The plastic nose panel of a small flying car stands well ahead of the frame and needs support low in its middle. Datum: x forward from mid-wheelbase, z up from the ground, on the centreline.

- The frame offers the front face of a 30 mm box tube, at x 980, centred on z 195.
- That tube wall is 1.5 thick and has a 4.5 hole at z 195. A driver reaches it from behind, with a 4.2 tapping screw 13 long.
- The panel's inner face is at about x 1221 there. It is almost upright and slightly curved, and its lower edge is at z 165.
- Nothing may show on the panel's outside, and the panel must come off for service.
- The load is a hand's push on the nose.
- Outdoors, with road spray. Five a year.

A post between tube and panel meets all of this: bonded to the panel, so that nothing shows, and screwed from behind, so that the nose comes off. It is 34 in diameter and about 241 long. The foot is slightly wider than the 30 mm tube, and the lower side stays 13 above the panel's edge.

The far end has to follow the panel's curve for an even glue line. I leave 0.1 mm for the adhesive and print the post in PA12. Turned bar would need that end shaped by hand, and five a year don't pay for a mould.

The foot is flat, with a 3.3 pilot 20 deep. The screw reaches 11.5 into it after the tube wall, so its point never meets the bottom. A push on the nose goes straight down the post into the tube, and the screw only has to keep the panel from lifting off.

CAD program (CadQuery, mm):

```python
"""Nose block lower. Bonded behind the nose and screwed from behind, through a cross tube."""

import cadquery as cq

WALL = 3
BOND = 0.1
STRIP_Y = 310  # edge of the middle panels
NOSE = [(1122, 533, 30, 6), (1200, 342, 26, 0), (1196, 60, 26, 0)]
BLOCK_D = 34
TUBE = 30
LOW_Z = 195
FRONT_X = 965
PILOT = 3.3


def blend(rows, t):
    """The smooth curve that three rows guide: from midway between the first two at 0 to midway between the last two at 1."""
    return [(1 - t) ** 2 * (u + v) / 2 + 2 * t * (1 - t) * v + t * t * (v + w) / 2 for u, v, w in zip(*rows)]


def steps(a, b, count):
    return [a + (b - a) * i / count for i in range(count + 1)]


def nose(t, s):
    """The nose's skin around its middle: t runs downward, s from right to left with the middle at 0.5."""
    x, z, crown_x, crown_z = blend(NOSE, t)
    side_x, side_y, side_z = x + crown_x * 0.4, STRIP_Y - 70, z + crown_z * 0.4
    middle = (x + crown_x * 1.2, 0, z + crown_z * 1.2)
    return cq.Vector(*blend([(side_x, -side_y, side_z), middle, (side_x, side_y, side_z)], s))


def lifted(surface, t, s, lift):
    """The point that lies lift outside the surface; t runs clockwise as seen from the right, s toward the left."""
    e = 1e-4
    along = surface(t + e, s) - surface(t - e, s)
    over = surface(t, s + e) - surface(t, s - e)
    return surface(t, s) + along.cross(over).normalized() * lift


inner_skin = cq.Face.makeSplineApprox(
    [[lifted(nose, t, s, -WALL - BOND) for s in steps(0.4, 0.6, 8)] for t in steps(0.85, 1.2, 8)],
    tol=1e-3,
    minDeg=3,
    maxDeg=8,
)
reach = 300

result = (
    cq.Workplane("YZ", origin=(FRONT_X + TUBE / 2, 0, LOW_Z))
    .circle(BLOCK_D / 2)
    .extrude(reach)
    .split(inner_skin)
    .solids("<X")
    .faces("<X")
    .workplane()
    .hole(PILOT, 20)
)
```
